- Insulates the copper in one stator slot from the iron, in a 460 V motor.
- Slot: 100 mm long. It is 4.4 mm wide at 48.5 mm from the motor's axis and 6.6 mm at 62 mm, and ends there in a half round. A 2.5 mm mouth opens it to the bore.
- Wires: 49 are laid in through the mouth. They may rub on the edges of the core, and gather into a bundle 4 mm beyond each of its faces.
- A separate channel closes the slot at the mouth; it fits inside this part.
- Every tenth of a millimetre taken from the slot is lost to copper.
- The wound core is dipped in varnish, which fixes everything.
- 36 in each motor, 108,000 a year.

The liner has to separate copper from iron and take little of a slot that is only 4.4 mm wide at its narrow end. Polyester film does this at 0.25 mm. A 460 V supply peaks at 650 V, which is 2.6 kV for each millimetre of film, and such film stands tens of kilovolts. The thickness serves handling and the rub of the wires more than the voltage.

It follows both flanks and the round end of the slot, and is open toward the bore so that the wires can be laid in. Flat, it is a strip of about 37 x 106 mm, cut from film and folded hot over a blade of the slot's shape.

It stands 3 mm out of the core at each end. There it keeps the wires off the sharp edges of the iron, and it still ends 1 mm short of the place where they gather.

The model, in CadQuery:

```python
"""Slot liner."""

import cadquery as cq

CORE_LENGTH = 100
SLOT_TOP_R = 48.5
SLOT_TOP_WIDE = 4.4
SLOT_END_R = 62
SLOT_END_WIDE = 6.6
LINER = 0.25
LINER_OUT = 3


def stator_slot(inset=0):
    """One slot on +X, from its top to its round end, inset from the iron."""
    near, far = SLOT_TOP_WIDE / 2 - inset, SLOT_END_WIDE / 2 - inset
    return (
        cq.Workplane("XY")
        .moveTo(SLOT_END_R, far)
        .lineTo(SLOT_TOP_R, near)
        .lineTo(SLOT_TOP_R, -near)
        .lineTo(SLOT_END_R, -far)
        .threePointArc((SLOT_END_R + far, 0), (SLOT_END_R, far))
        .close()
    )


length = CORE_LENGTH + 2 * LINER_OUT
liner = stator_slot().extrude(length).cut(stator_slot(LINER).extrude(length))

result = liner
```
